A hollow shaft carries the bend drive along a robot's forearm, between an outer tube of 49 mm bore and an inner shaft of 22 mm. Distances are in mm forward from the elbow axis.

Outside: a wheel with 45 bore and 6 mm keyway sits at 195 to 222; ball bearings sit at 222 (45 x 68 x 12) and 908 (40 x 52 x 7). Inside: bearings for the inner shaft, 20 x 32 x 7, at 200 and 866, and a 25 x 32 x 6 seal at 190. Nothing may reach behind 189.

At the front it drives a splined stub, size 35, module 1, 33 teeth, from 890 to 920. The stub is pushed in blind and must be free to slide. The rear bearing locates the shaft both ways.

Peak torque 36 N m, about 2,760 rpm, greased ends. Quantity: 1,000 yearly.

The bearings inside and outside set the diameters; strength does not. At the weakest ring that carries the torque, 40 mm outside over 35.2 mm spline gaps, the stress is 36,000 / 5,030 = 7 MPa. Drawn C45 tube, turned at both ends, is enough.

The body is 46 mm outside and 30 mm inside, which leaves 1.5 mm to the outer tube. At the rear, circlip grooves hold the wheel and the bearing together, and that locates the shaft. A snap ring groove inside keeps the inner shaft's bearing in place. At the front the 40 mm seat has no groove, as the rear bearing does the locating.

The blind spline is 36 mm deep, with an undercut 8 mm wide and 35.8 mm across behind it for the broach to run out and drop its chips. Its teeth leave a 32.2 mm bore, so the 32 mm front bearing passes through them to its seat. The flanks have 0.06 mm of play for sliding.

The model, in FreeCAD:

```python
"""J5 drive tube."""

import math
import FreeCAD as App
import Part
from FreeCAD import Vector

Z = Vector(0, 0, 1)
LEAD_IN = 0.5
TIGHT = 0.01
EASY = 0.02
LIGHT = 0.005
KEYS = {6: (6, 16, 3.5, 2.8), 8: (7, 36, 4, 3.3), 10: (8, 40, 5, 3.3)}
CIRCLIPS = {15: (14.3, 1, 19), 20: (19, 1.2, 23.5), 35: (33, 1.5, 41), 45: (42.5, 1.75, 52), 60: (57, 2, 68)}
SNAP_RINGS = {28: (29.3, 1.2, 24.7), 32: (33.3, 1.2, 28.7), 68: (69.8, 1.5, 64.2)}
BEARINGS = {"6802": (15, 24, 5), "6902": (15, 28, 7), "6804": (20, 32, 7), "6807": (35, 47, 7), "6808": (40, 52, 7), "6909": (45, 68, 12),
            "6012": (60, 95, 18), "6812": (60, 78, 10), "6824": (120, 150, 16)}
SPLINES = {15: (0.8, 17, 12.8, 10), 20: (1, 18, 17, 12), 35: (1, 33, 32.2, 12), 55: (1, 53, 52.2, 12)}
SLIDING_PLAY = 0.06
UNDERCUT = 0.8  # behind a blind spline, over its size: the broach runs out there and drops its chips
WRIST_GEARS = {"J4": (36, 56, 42, 215), "J5": (42, 50, 138, 195), "J6": (40, 40, 240, 172)}
J6_BEARING_AT = 200
J5_BEARING_AT = 222
J6_FRONT_BEARING_AT, J5_FRONT_BEARING_AT = 866, 908
J5_TUBE = (46, 30, 190, 922, 35, 36, 8)  # d, bore, rear, front, spline, socket, undercut
J5_KEY_AT = 205


def spin(profile):
    """Revolves (radius, height) about z."""
    points = [Vector(r, 0, z) for r, z in profile]
    return Part.Face(Part.makePolygon(points + points[:1])).revolve(Vector(0, 0, 0), Z, 360)


def oblong(x0, x1, y0, y1):
    return [(x0, y0), (x1, y0), (x1, y1), (x0, y1)]


def outer_seat(size, tight=LIGHT):
    """Diameter and depth of the seat for a bearing's outer ring."""
    return BEARINGS[size][1] - tight, BEARINGS[size][2]


def inner_seat(size, tight=TIGHT):
    return BEARINGS[size][0] + tight


def slotted(x, z, length, width, depth):
    """A round-ended slot along z, sunk from x towards the axis."""
    r, a, floor = width / 2, (length - width) / 2, x - depth
    edges = [
        Part.Arc(Vector(floor, -r, z + a), Vector(floor, 0, z + a + r), Vector(floor, r, z + a)),
        Part.LineSegment(Vector(floor, r, z + a), Vector(floor, r, z - a)),
        Part.Arc(Vector(floor, r, z - a), Vector(floor, 0, z - a - r), Vector(floor, -r, z - a)),
        Part.LineSegment(Vector(floor, -r, z - a), Vector(floor, -r, z + a)),
    ]
    return Part.Face(Part.Wire([e.toShape() for e in edges])).extrude(Vector(depth, 0, 0))


def key_seat(key, d, z):
    """A P9 seat, which grips its key."""
    _, length, depth, _ = KEYS[key]
    return slotted(d / 2, z, length - 2 * TIGHT, key - 2 * TIGHT, depth)


def steps(z, *rounds):
    """(radius, height) along a shaft or bore that begins at z and goes on by (diameter, to)."""
    points = []
    for d, to in rounds:
        points += [(d / 2, z), (d / 2, to)]
        rise = d / 2 - points[-3][0] if len(points) > 2 else 0
        if 0 < abs(rise) < 0.3:  # two fits of one size meet in a short cone
            k = -3 if rise > 0 else -2
            points[k] = (points[k][0], z - math.copysign(1, rise))
        z = to
    return points


def turned(outside, inside, edge=LEAD_IN):
    """Revolves the outside and the bore about z, and chamfers the outer corners that have room for it."""
    loop = [Vector(r, z, 0) for r, z in outside + inside[::-1]]
    broken = []
    for k, here in enumerate(loop):
        back, ahead = (loop[(k + s) % len(loop)] - here for s in (-1, 1))
        square = abs(back.dot(ahead)) < 1e-6 and ahead.cross(back).z > 0
        room = min(back.Length, ahead.Length) > 2.5 * edge
        cut = [here + v * (edge / v.Length) for v in (back, ahead)] if square and room else [here]
        broken += [(v.x, v.y) for v in cut]
    return spin(broken)


def circlip_groove(d, z, side):
    """A groove whose ring bears on the face at z from that side."""
    root, thick, _ = CIRCLIPS[d]
    z0, z1 = sorted((z, z + side * (thick + 0.1)))
    return spin(oblong(root / 2, d / 2 + 0.2, z0, z1))


def inner_groove(bore, d, z0, z1):
    return spin(oblong(bore / 2 - 0.2, d / 2, z0, z1))


def snap_ring_groove(bore, z, side=-1):
    """A groove whose ring bears on the face at z from that side."""
    root, thick, _ = SNAP_RINGS[bore]
    return inner_groove(bore, root, *sorted((z, z + side * (thick + 0.1))))


BACKLASH = 0.1


def half_tooth(module, teeth, r, backlash=BACKLASH):
    """Half the angle of a 20 degree involute tooth at radius r."""
    pitch_r = module * teeth / 2
    rolled = [math.acos(min(1, pitch_r * math.cos(math.radians(20)) / v)) for v in (pitch_r, r)]
    return (math.pi * module / 2 - backlash) / (2 * pitch_r) + math.tan(rolled[0]) - rolled[0] - math.tan(rolled[1]) + rolled[1]


def spline_socket(size, z0, z1, play=EASY):
    """The gaps to broach for a splined shaft into a hub's bore; one gap lies on +x."""
    module, teeth, bore, _ = SPLINES[size]
    radii = [bore / 2 - 0.05, (bore + size) / 4, size / 2 + 0.1]
    a, b = [], []
    for r in radii:
        angle = half_tooth(module, teeth, r, BACKLASH - play)
        a.append(Vector(r * math.cos(angle), -r * math.sin(angle), z0))
        b.append(Vector(r * math.cos(angle), r * math.sin(angle), z0))
    edges = [Part.Arc(*a), Part.LineSegment(a[2], b[2]), Part.Arc(*b[::-1]), Part.LineSegment(b[0], a[0])]
    gap = Part.Face(Part.Wire([e.toShape() for e in edges])).extrude(Vector(0, 0, z1 - z0))
    return [gap.rotated(Vector(0, 0, 0), Z, k * 360 / teeth) for k in range(teeth)]


def make_j5_drive_tube():
    d, bore, rear, front, spline, socket, undercut = J5_TUBE
    (seat, _, width), (inner, depth) = BEARINGS["6909"], outer_seat("6804")
    shaft = turned(
        steps(rear, (seat - EASY, J5_BEARING_AT), (inner_seat("6909"), J5_BEARING_AT + width + 6), (d, J5_FRONT_BEARING_AT), (inner_seat("6808"), front)),
        steps(rear, (inner, J6_BEARING_AT + depth), (bore, J6_FRONT_BEARING_AT - 1), (inner, J6_FRONT_BEARING_AT + depth + 1), (SPLINES[spline][2], front)),
    )
    shaft = shaft.cut(circlip_groove(seat, WRIST_GEARS["J5"][3], -1))
    shaft = shaft.cut(circlip_groove(seat, J5_BEARING_AT + width, 1))
    shaft = shaft.cut(snap_ring_groove(32, J6_BEARING_AT))
    shaft = shaft.cut(key_seat(6, seat, J5_KEY_AT))

    # The spline in the front end, and the undercut behind it
    back = front - socket
    shaft = shaft.cut(inner_groove(SPLINES[spline][2], spline + UNDERCUT, back - undercut, back))
    return shaft.cut(spline_socket(spline, back - undercut / 2, front, SLIDING_PLAY))


result = make_j5_drive_tube()
Part.show(result)
```
